A 10 mm steel rod in a wearable frame ends in a hinge at each end, and this part joins rod to hinge. Taking the hinge axis as datum, the rod's end face lies 17 mm away and has a 3 mm cross hole 23 mm away, parallel to the hinge's swing plane; the mating eye is 14 mm long, has a 1 mm bush flange at each end, turns on an 8 mm pin with an 11 mm head, and carries stop flats 9 mm from the axis. A load snatched from a stoop puts 65 N m through the joint, in the plane that contains the pin and the rod; sweat reaches it, and the yearly need is 800.

The joint has to grip a round rod at one end and straddle an eye at the other. I mill it in one piece from 7075 and anodise it.

The fork's gap is 16.2 mm: eye, two flanges and 0.1 mm of play at each side. Its floor lies 9.02 mm from the axis, where it meets the eye's stop flats. Each cheek is 5 mm thick. The 65 N m becomes about 3.1 kN in each cheek, 21.2 mm apart, or roughly 60 MPa beside the pin. A 1.5 mm recess sinks the pin's head.

The rod enters a 10.1 mm bore, 31 mm deep, with about 5 mm of wall front and back, where the moment presses. The 3 mm spring pin crosses on the rod's neutral axis, so its hole stays clear of the most stressed fibres. An M5 set screw in the front wall, 37 mm from the axis, takes up the play.

The model, in CadQuery:

```python
"""Rod socket."""

import math

import cadquery as cq

PLAY = 0.1
RUN = 0.04
LEAD = 0.4
ROD_D = 10
PIN_D = 8
PIN_HEAD = 11
PIN_HEAD_T = 1.5
EYE_L = 14
EYE_STOP = 9
HINGE_BUSH_T = 1
SOCKET_R, SOCKET_WAIST, SOCKET_L, SOCKET_FORK, SOCKET_STEP, SOCKET_T, SOCKET_FLOOR = 9.5, 8, 48, 26.2, 18, 20, 17
SOCKET_SCREW, SET_SCREW = 37, (5, 5)  # M5, 5 long: takes up the rod's play, on the side that the load from a stoop puts in compression
SOCKET_PIN = 23
HINGE_GAP = EYE_L + 2 * (HINGE_BUSH_T + PLAY)
SPRING_PIN_D = 3


def round_corner(before, corner, after, r):
    """Start, middle and end of the arc that rounds a corner."""
    corner = cq.Vector(*corner)
    back = (cq.Vector(*before) - corner).normalized()
    ahead = (cq.Vector(*after) - corner).normalized()
    half = back.getAngle(ahead) / 2
    reach = r / math.tan(half)
    middle = corner + (back + ahead).normalized() * (r / math.sin(half) - r)
    return corner + back * reach, middle, corner + ahead * reach


def rod(d, start, end):
    """A cylinder along z; here it cuts the bore for the rod."""
    return cq.Workplane("XY", origin=(0, 0, start)).circle(d / 2).extrude(end - start)


def holes_along_x(d, start, end, *points):
    return cq.Workplane("YZ", origin=(start, 0, 0)).pushPoints(points).circle(d / 2).extrude(end - start)


def socket_outline():
    points = [
        (SOCKET_R, 0),
        (SOCKET_WAIST, SOCKET_STEP),
        (SOCKET_R, SOCKET_L),
        (-SOCKET_R, SOCKET_L),
        (-SOCKET_WAIST, SOCKET_STEP),
        (-SOCKET_R, 0),
    ]
    outline = (
        cq.Workplane("XZ", origin=(0, SOCKET_FORK / 2, 0))
        .moveTo(-SOCKET_R, 0)
        .threePointArc((0, -SOCKET_R), (SOCKET_R, 0))
    )
    for before, corner, after, r in zip(points, points[1:], points[2:], (SOCKET_L, 2, 2, SOCKET_L)):
        start, middle, end = round_corner(before, corner, after, r)
        outline = outline.lineTo(start.x, start.y).threePointArc((middle.x, middle.y), (end.x, end.y))
    return outline.close()


sides = (
    cq.Workplane("XY", origin=(0, 0, SOCKET_STEP))
    .pushPoints([(0, side * SOCKET_T) for side in (-1, 1)])
    .rect(SOCKET_L, SOCKET_T)
    .extrude(SOCKET_L)
)
gap = cq.Workplane("XY", origin=(0, 0, EYE_STOP + RUN / 2)).rect(SOCKET_L, HINGE_GAP).extrude(-SOCKET_L)
set_screw = cq.Workplane("XZ", origin=(0, 0, SOCKET_SCREW)).circle(SET_SCREW[0] / 2).extrude(SOCKET_T)  # M5 in the front wall

socket = (
    socket_outline()
    .extrude(SOCKET_FORK)
    .cut(sides)
    .cut(gap)
    .copyWorkplane(cq.Workplane("XZ", origin=(0, -SOCKET_FORK / 2, 0)))
    .pushPoints([(0, 0)])
    .cboreHole(PIN_D, PIN_HEAD + 1, PIN_HEAD_T)
    .cut(set_screw)
    .cut(holes_along_x(SPRING_PIN_D, -SOCKET_R, SOCKET_R, (0, SOCKET_PIN)))
    .cut(rod(ROD_D + PLAY, SOCKET_FLOOR, SOCKET_L))
    .faces(">Z")
    .edges("%CIRCLE")
    .chamfer(LEAD)
)

result = socket
```
